Two wrist joints of a robot arm are driven by small servo motors through toothed belts. Design the pulley on the motor's shaft.

- Shaft: 8 mm across, 25 long from the motor's face, with a 3 mm wide key standing 1.2 proud between 8 and 23
- The motor's mounting plate takes up the first 5 mm, with a 30 mm hole round the shaft
- Belt: HTD 3M, 6 wide, running between 18 and 25 from the motor's face; the ratio asks for 28 teeth
- The driven pulley has a rim on the side away from this motor, so only the motor's side is left to guard
- Peak torque 0.54 N m, reversing, up to 5,700 rpm
- A fitter must be able to slide it on and off by hand and lock it with a hex key
- 400 a year

28 teeth at 3 mm pitch give a pitch diameter of 26.7 mm, so the peak belt pull is only 0.54 / 0.0134 = 40 N. Aluminium is ample, and it keeps the inertia low at a shaft that reverses constantly. The blank is turned and the teeth are milled.

The toothed part is 7 mm wide for the 6 mm belt and ends level with the shaft. One 30 mm rim on the motor's side is enough, because the driven pulley guards the other.

Toward the motor an 18 mm hub starts at 7 mm, clear of the plate. The keyway is 3.06 mm wide, so the hub slides over the key by hand. An M3 set screw above the key then removes the play. From the keyway to the hub's outside there are 9 − 5.5 = 3.5 mm, or seven turns of thread. The key's flank bears 135 N over 15 × 1.2 mm, about 7.5 MPa.

CAD program (CadQuery, mm):

```python
"""Motor pulley 3M."""

import math
import cadquery as cq

KEY_PLAY = 0.06  # a hub's keyway is D10 to DIN 6885, and slides over the motor's h9 key; a screw then clamps the hub

# Motor
shaft, shaft_length, key = 8, 25, 3

# Belt
pitch, face, pitch_line = 3, 7, 0.38
belt_depth, root_r, flare, tip_r, rim = 1.3, 0.95, 10, 0.3, 1.6
count = 28

hub, start = 18, 7  # diameter, and distance from the motor's face
edge = 0.3


def polar(at, r, angle):
    return (at[0] + r * math.cos(math.radians(angle)), at[1] + r * math.sin(math.radians(angle)))


def groove(r):
    """One side of the tooth gap on +x: its bottom, the root arc's end, the flank's end, the tip arc's middle and end."""
    slope = math.radians(flare)
    root = (r - belt_depth + root_r, 0)
    foot = polar(root, root_r + tip_r, 90 + flare)
    along = foot[0] * math.cos(slope) + foot[1] * math.sin(slope)
    tip = polar(foot, math.sqrt(along**2 + (r - tip_r) ** 2 - math.hypot(*foot) ** 2) - along, flare)
    first, last = flare - 90, math.degrees(math.atan2(tip[1], tip[0]))
    return [
        (r - belt_depth, 0),
        polar(root, root_r, 90 + flare),
        *(polar(tip, tip_r, a) for a in (first, (first + last) / 2, last)),
    ]


def flipped(point):
    return (point[0], -point[1])


# z runs from the motor's face. It is keyed, and held by a set screw over the key
tip_d = round(pitch * count / math.pi - 2 * pitch_line, 2)
end = shaft_length
teeth_from = end - face
rim_from = teeth_from - rim
hub_r, flange_r, teeth_r, bore_r = hub / 2, round(tip_d + 4) / 2, tip_d / 2, shaft / 2

pulley = (
    cq.Workplane("XZ")
    .polyline([
        (bore_r + edge, start),
        (hub_r - edge, start),
        (hub_r, start + edge),
        (hub_r, rim_from),
        (flange_r - edge, rim_from),
        (flange_r, rim_from + edge),
        (flange_r, teeth_from - edge),
        (flange_r - edge, teeth_from),
        (teeth_r, teeth_from),
        (teeth_r, end - edge),
        (teeth_r - edge, end),
        (bore_r + edge, end),
        (bore_r, end - edge),
        (bore_r, start + edge),
    ])
    .close()
    .revolve(360, (0, 0, 0), (0, 1, 0))
)

# Tooth gaps
bottom, foot, head, crest, last = groove(teeth_r)
gap = (
    cq.Workplane("XY", origin=(0, 0, teeth_from))
    .moveTo(*flipped(foot))
    .threePointArc(bottom, foot)
    .lineTo(*head)
    .threePointArc(crest, last)
    .lineTo(last[0] + 1, last[1])
    .lineTo(last[0] + 1, -last[1])
    .lineTo(*flipped(last))
    .threePointArc(flipped(crest), flipped(head))
    .close()
    .extrude(face + 1)
)
gaps = (
    cq.Workplane("XY")
    .polarArray(0, 0, 360, count)
    .eachpoint(lambda place: gap.val().moved(place))
)
pulley = pulley.cut(gaps)

# Keyway
width, depth = key + KEY_PLAY, shaft / 2 + 0.4 * key + 0.3
pulley = pulley.cut(cq.Workplane("XY").box(depth, width, 40, centered=(False, True, False)))

# Set screw: size, and height on the motor's shaft
size, height = 3, (start + rim_from) / 2
pulley = pulley.cut(cq.Workplane("YZ").center(0, height).circle(size / 2).extrude(20))

result = pulley
```
